This panel closes the rear of a robot's base and carries the plugs of all its supply lines.

- Datum: the panel's centre, x across and y up, seen from outside.
- Base: a milled face from y −62 to 63, 232 mm wide at the bottom and 223 at the top. Its window is 186 by 80 mm. Four M5 threads, 206 by 94 mm apart.
- Power connector at (−42, 17): cut-out 86 by 35 mm, flange 113 by 43 mm, four M4 screws 103 by 32 mm apart, 10 mm long under a 5 mm flange.
- Signal socket at (36, 20) and gas coupling at (75, 20): holes of 24 mm, flanges of 32.
- Welding socket at (60, −20): hole of 30 mm, flange of 38.
- Circuit board inside, centred at (−27, −21), on four M3 standoffs 110 by 22 mm apart, with studs 6 mm long.
- Loads: plugs pushed and cables pulled by hand.
- Welding shop air; 120 a year.

A flat plate does the whole job, so I laser-cut it from S235, and drill and tap the small threads afterwards. Paint keeps the rust off.

The outline of 224 by 110 mm covers the window by 19 mm at the sides and 15 mm above and below, and just stays on the milled face. The corners have a radius of 8 mm.

The threads decide the thickness. At 6 mm the standoffs' studs are used to their full length, and the M4 screws, which reach 5 mm past the connector's flange, are held in the plate itself. No nuts have to be held behind the connector. The board's four holes are tapped M3, the connector's four M4. The four outer holes are 5.5 mm, clear for M5.

The model, in CadQuery:

```python
"""Connector plate."""

import cadquery as cq

CLEAR = {3: 3.4, 4: 4.5, 5: 5.5, 6: 6.6, 8: 9, 10: 11, 12: 13.5, 16: 18}


def corners(width, height):
    return [(i * width / 2, j * height / 2) for i in (-1, 1) for j in (-1, 1)]


def shifted(points, by):
    return [(x + by[0], y + by[1]) for x, y in points]


PANEL_WIDTH, PANEL_HEIGHT, PANEL_THICK, PANEL_M = 224, 110, 6, 5
PANEL_SCREWS = corners(206, 94)
PANEL_SOCKETS = [(-42, 17), (36, 20), (60, -20), (75, 20)]  # motor power, encoders, welding current, gas
SOCKET_HOLE, WELDING_HOLE = 24, 30
POWER_SOCKET_CUT, POWER_SOCKET_M = (86, 35), 4  # heavy-duty connector, size 16B
BOARD_AT = (-27, -21)  # encoder battery
BOARD_SCREWS = corners(110, 22)

BOARD_POSTS = shifted(BOARD_SCREWS, BOARD_AT)
POWER_SCREWS = shifted(corners(103, 32), PANEL_SOCKETS[0])

power_cut = (
    cq.Workplane("XY")
    .center(*PANEL_SOCKETS[0])
    .rect(*POWER_SOCKET_CUT)
    .extrude(PANEL_THICK)
    .edges("|Z")
    .fillet(2)
)

plate = (
    cq.Workplane("XY")
    .rect(PANEL_WIDTH, PANEL_HEIGHT)
    .extrude(PANEL_THICK)
    .edges("|Z")
    .fillet(8)
    .cut(power_cut)
    .faces(">Z")
    .workplane(origin=(0, 0, 0))
    .pushPoints(PANEL_SCREWS)
    .hole(CLEAR[PANEL_M])
    .pushPoints(POWER_SCREWS)
    .hole(POWER_SOCKET_M)
    .pushPoints(PANEL_SOCKETS[1::2])
    .hole(SOCKET_HOLE)
    .pushPoints([PANEL_SOCKETS[2]])
    .hole(WELDING_HOLE)
    .pushPoints(BOARD_POSTS)
    .hole(3)
)

result = plate
```
